The body of a tracked sprayer needs a wall across its rear, welded between a floor and a deck 292 mm above it, with side panels 283 mm either side of the middle. Measured from the middle and up from the floor, brackets for the rear deck bolt on with M8 at 262 mm each side, 20, 95 and 215 high; a 33 mm suction hose passes 135 left and 32 high, and cables in grommets for 20 mm holes pass 70 and 30 left at 227, and 100, 72 and 12 left at 267. Jolts put up to 2.5 kN on it from the deck, a large leak must run out to the rear, while drains in the floor take the last 15 mm, and 60 a year are made.

The wall works mostly as two short posts, so it can be thin. It is a flat 566 × 292 mm plate of 2 mm S235, laser-cut with all its holes and welded along floor and deck.

A 400 × 190 mm window lets the hose through and a large leak out. Its lower edge is 10 mm above the floor, 5.5 mm under the hose, and its corners have a 25 mm radius to spread the stress. An 83 mm column remains on each side. With 1.25 kN each, the stress beside a bolt hole is 1,250/148 = 8.4 MPa. Buckling over the window's height would take about 3.2 kN, even without the bolted brackets' help.

The bracket holes lie in these columns, the lowest pair 20 mm above the floor, where the floor's edge backs the thin sheet. The cable holes are in the 92 mm band above the window.

CAD program (CadQuery, mm):

```python
"""Rear wall. x runs to the right from the middle, y runs up with the floor's top at 325, and z points to the rear."""

import cadquery as cq

SIDES = (-1, 1)  # left, right
METRIC = {
    3: (0.5, 5.5, 2, 2.4, 4, 3.4),
    4: (0.7, 7, 2.8, 3.2, 5, 4.5),
    5: (0.8, 8, 3.5, 4.7, 6, 5.5),
    6: (1, 10, 4, 5.2, 7, 6.6),
    8: (1.25, 13, 5.3, 6.8, 9.2, 9),
    10: (1.5, 16, 6.4, 8.4, 11.4, 11),
    12: (1.75, 18, 7.5, 10.8, 14.4, 13.5),
    16: (2, 24, 10, 14.8, 19, 17.5),
}
CLEAR = {d: row[5] for d, row in METRIC.items()}
FRAME_TOP = 322
SHEET, THIN = 3, 2
BODY_Y = 283
DECK_Z = 620
FLOOR_Z, UNDER_DECK = FRAME_TOP + SHEET, DECK_Z - SHEET
WET_WINDOW = ((-200, 200), (335, 525))
GUSSET_BOLT_Y = 262
GUSSET_WALL_Z = (345, 420, 540)
POWER_GLAND_U = (-70, -30, 10)
HARNESS_Z = 592
MAINS_Z = 552
HARNESS_WAYS = ((-100, HARNESS_Z), (-72, HARNESS_Z), (-12, HARNESS_Z))  # riser, feelers, camera
REAR_WALL_WAYS = ((POWER_GLAND_U[0], MAINS_Z), (POWER_GLAND_U[1], MAINS_Z), *HARNESS_WAYS)
GROMMET_HOLE = 20


def pane(xs, ys, radius):
    """A rounded plate between limits."""
    return (
        cq.Workplane("XY")
        .center(sum(xs) / 2, sum(ys) / 2)
        .rect(abs(xs[1] - xs[0]), abs(ys[1] - ys[0]))
        .extrude(THIN)
        .edges("|Z")
        .fillet(radius)
    )


GUSSET_WALL_BOLTS = [(s * GUSSET_BOLT_Y, z) for s in SIDES for z in GUSSET_WALL_Z]
WALL = ((-BODY_Y, BODY_Y), (FLOOR_Z, UNDER_DECK))  # from side to side, and from floor to deck

holes = (
    cq.Workplane("XY")
    .pushPoints(GUSSET_WALL_BOLTS)
    .circle(CLEAR[8] / 2)
    .pushPoints(REAR_WALL_WAYS)
    .circle(GROMMET_HOLE / 2)
    .extrude(THIN)
)

result = pane(*WALL, 2).cut(pane(*WET_WINDOW, 25)).cut(holes)
```
